- Makes one jaw of a log grapple follow the other. Two bars work side by side.
- Datum: the first pin's centre, x toward the second pin, 603 mm away.
- Both pins are 40 mm in diameter and turn in hardened bushes, 46.08 mm outside, pressed into the bar.
- At the first pin the bar works in a 22 mm gap between jaw plates.
- With the jaws shut, a hub 80 mm in diameter lies at (125, −49) and must not be touched.
- With the jaws wide open, the second jaw's hub, also 80 mm in diameter, lies at (488, 69) and must not be touched either.
- Pull of up to 105 kN, when one jaw takes the whole grip.
- The bushes need grease from outside.
- Mud, bark and knocks.
- Six a year.

A straight bar would run into the hub, so this one arches over it. The hollow has a radius of 43 mm round the hub's centre, which leaves 3 mm clear.

With the jaws wide open, an upper edge waisted only like the lower one would pass the second jaw's hub by 1 mm. If the grapple's cylinder is 1 mm short when retracted, that hub comes 3 mm nearer and would run into the bar. So the upper edge is hollowed to a radius of 45 mm round (488, 69), which leaves 5 mm clear, or 2 mm with such a cylinder; the 46 mm of depth that remains there sees about 130 MPa.

The gap allows 20 mm plate with 1 mm on each side. The arch moves the metal off the line of pull, so the bar is made deep there: 76 mm, with its middle 32 mm off the line. Pull gives 105,000 / (76 × 20) = 69 MPa and bending 105,000 × 32 / 19,250 = 175 MPa, about 244 MPa together. S355 holds that, and this is the bar's hardest-worked section. Beside the bushes, 42 × 20 mm of metal sees 125 MPa.

The blank is laser cut. The bush seats are bored to 46 mm afterwards, with the bar held by two 7 mm tooling holes, because a press fit needs a truer hole than the laser leaves. A drilled way at each end takes a grease nipple.

The part in CadQuery (millimetres):

```python
"""Guide bar."""

import math
import cadquery as cq

HUB_D = 80
HEEL_PIN, LEVER_PIN = (272, -730), (-272, -470)
BAR_T = 20
BAR_BUSH = 46
TOOLING_HOLE = 7
BAR_L = math.dist(HEEL_PIN, LEVER_PIN)


def polar(centre, radius, angle):
    return (centre[0] + radius * math.cos(math.radians(angle)), centre[1] + radius * math.sin(math.radians(angle)))


def heading(a, b):
    return math.degrees(math.atan2(b[1] - a[1], b[0] - a[0]))


def belt(wheels):
    """The outline of a belt laid anticlockwise round circles (x, y, radius); a negative radius is a hollow."""
    normals = [heading(a, b) - math.degrees(math.acos((a[2] - b[2]) / math.dist(a[:2], b[:2]))) for a, b in zip(wheels, wheels[1:] + wheels[:1])]
    corners = []
    for circle, arrive, leave in zip(wheels, normals[-1:] + normals[:-1], normals):
        sweep = (leave - arrive) % 360 - 360 * (circle[2] < 0)
        corners.append([polar(circle, circle[2], arrive + sweep * part) for part in (0, 0.5, 1)])
    start, middle, end = corners[0]
    outline = cq.Workplane("XY").moveTo(*start).threePointArc(middle, end)
    for start, middle, end in corners[1:]:
        outline = outline.lineTo(*start).threePointArc(middle, end)
    return outline.close()


BAR_EYE, BAR_ENDS = 44, [(0, -1), (BAR_L, 1)]
BAR_ARCH = (125, -49, HUB_D / 2 + 3)  # where the left jaw's hub lies when the jaws are shut
BAR_HOLLOW = (488, 69, -HUB_D / 2 - 5)  # where the right jaw's hub lies when the jaws are wide open


def bar_blank():
    x, y, radius = BAR_ARCH
    return (
        belt([(0, 0, BAR_EYE), (x, y, -radius), (BAR_L - 80, -64, -40), (BAR_L, 0, BAR_EYE), BAR_HOLLOW, (x, 30, 40)])
        .extrude(BAR_T)
        .faces(">Z")
        .workplane(origin=(0, 0, BAR_T))
        .pushPoints([(0, 0), (BAR_L, 0)])
        .hole(BAR_BUSH)
        .pushPoints([(60, 12), (BAR_L - 50, 0)])
        .hole(TOOLING_HOLE)  # two holes hold it for boring
    )


def make_guide_bar():
    bar = bar_blank()
    for x, out in BAR_ENDS:
        bar = bar.cut(cq.Workplane("YZ", origin=(x, 0, BAR_T / 2)).circle(6 / 2).extrude(out * (BAR_EYE + 1)))  # grease nipple
    return bar


result = make_guide_bar()
```
